- What it does: carries the root of a drone's arm on the body's lower plate, as the lower half of a clamp.
- Datum: the arm's axis, level. The arm is an 18 mm round tube.
- The plate's upper face lies 12.5 mm below the axis. It has 2.7 mm holes 4.6 mm either side of the arm's line, in 2 mm sheet.
- An M2.5 screw comes up through the plate on the arm's line and enters the tube.
- Two M3 bolts, 12 mm either side, pull the upper half down with 650 N each. The halves must grip the tube before they touch.
- The next saddle stands 14.5 mm farther along the arm; the plate's tab is 31 mm wide.
- Load from the arm: up to 620 N. Outdoors.
- 4,000 a year.

At 4,000 a year a moulding pays for its tool, and the shape opens in a straight line. Glass-filled nylon is strong enough: bolts and arm together press with 1,300 + 620 N on 18 x 6 mm, about 18 MPa.

The saddle is 6 mm thick and 31 mm wide, like the tab. Its upper faces stop 0.2 mm below the tube's centre plane, so the bolts squeeze the tube and not the saddle's own halves.

Two pegs, 2.5 mm across, stand in the plate's holes and set the saddle before any bolt is in. They are 1.5 mm long and so end inside the 2 mm sheet. A 2.6 mm hole between them guides the key screw closely. Two pockets, 4 mm deep, thin the thick ground beside the pegs. The outer faces have 0.6 degrees of draft.

The part in build123d (millimetres):

```python
"""Root saddle. The lower half: its pegs enter the bottom plate, and the arm's key screw passes between them.
Drawn upside down: the arm's axis is the x axis, and z points down to the plate."""

from build123d import *

ARM_D = 18
DRAFT = 1
SQUEEZE = 0.2                # each half of a split clamp stops this short of its tube's centre plane
M3_HOLE = 3.2
KEY_HOLE = 2.6               # close round an M2.5 screw that keys a tube against turning
PLATE_GAP = 25
TAB_W = 31
BOLT_Y = 12
CLAMP_T = 6
CLAMP_POCKET_Y, CLAMP_POCKET, CLAMP_POCKET_DEPTH = 7.7, (2.8, 3.4), 4
PEG_D, PEG_L, PEG_TIP = 2.5, 1.5, 0.3  # pegs set each clamp half on what lies under it
SADDLE_PEG_Y = 4.6
LOW = (Align.CENTER, Align.CENTER, Align.MIN)
HIGH = (Align.CENTER, Align.CENTER, Align.MAX)


def core_out(size, height):
    with BuildPart() as pocket:
        with BuildSketch():
            RectangleRounded(*size, 1)
        extrude(amount=height, taper=2 * DRAFT)
    return pocket.part


def peg(root):
    """Stands on z = 0 and reaches so far into the piece that carries it."""
    with BuildPart() as pin:
        Cylinder(PEG_D / 2, PEG_L, align=LOW)
        chamfer(pin.edges().group_by(Axis.Z)[-1], PEG_TIP)
        Cylinder(PEG_D / 2, root, align=HIGH)
    return pin.part


def clamp_half():
    with BuildPart() as clamp:
        with BuildSketch(Plane.XY.offset(SQUEEZE)):
            RectangleRounded(CLAMP_T, TAB_W, 0.5)
        extrude(amount=PLATE_GAP / 2 - SQUEEZE, taper=0.6 * DRAFT)
        Cylinder(ARM_D / 2, 2 * CLAMP_T, rotation=(0, 90, 0), mode=Mode.SUBTRACT)
        with BuildSketch(Plane.XY.offset(SQUEEZE)):
            with GridLocations(0, 2 * BOLT_Y, 1, 2):
                Circle(M3_HOLE / 2)
        extrude(amount=PLATE_GAP / 2, taper=-0.6 * DRAFT, mode=Mode.SUBTRACT)
        with Locations(*[Location((0, side * CLAMP_POCKET_Y, PLATE_GAP / 2), (180, 0, 0)) for side in (1, -1)]):
            add(core_out(CLAMP_POCKET, CLAMP_POCKET_DEPTH), mode=Mode.SUBTRACT)
    return clamp.part


with BuildPart() as saddle:
    add(clamp_half())
    with Locations((0, 0, PLATE_GAP / 2)):
        Hole(KEY_HOLE / 2)
        with GridLocations(0, 2 * SADDLE_PEG_Y, 1, 2):
            add(peg(PEG_L))

result = saddle.part
```
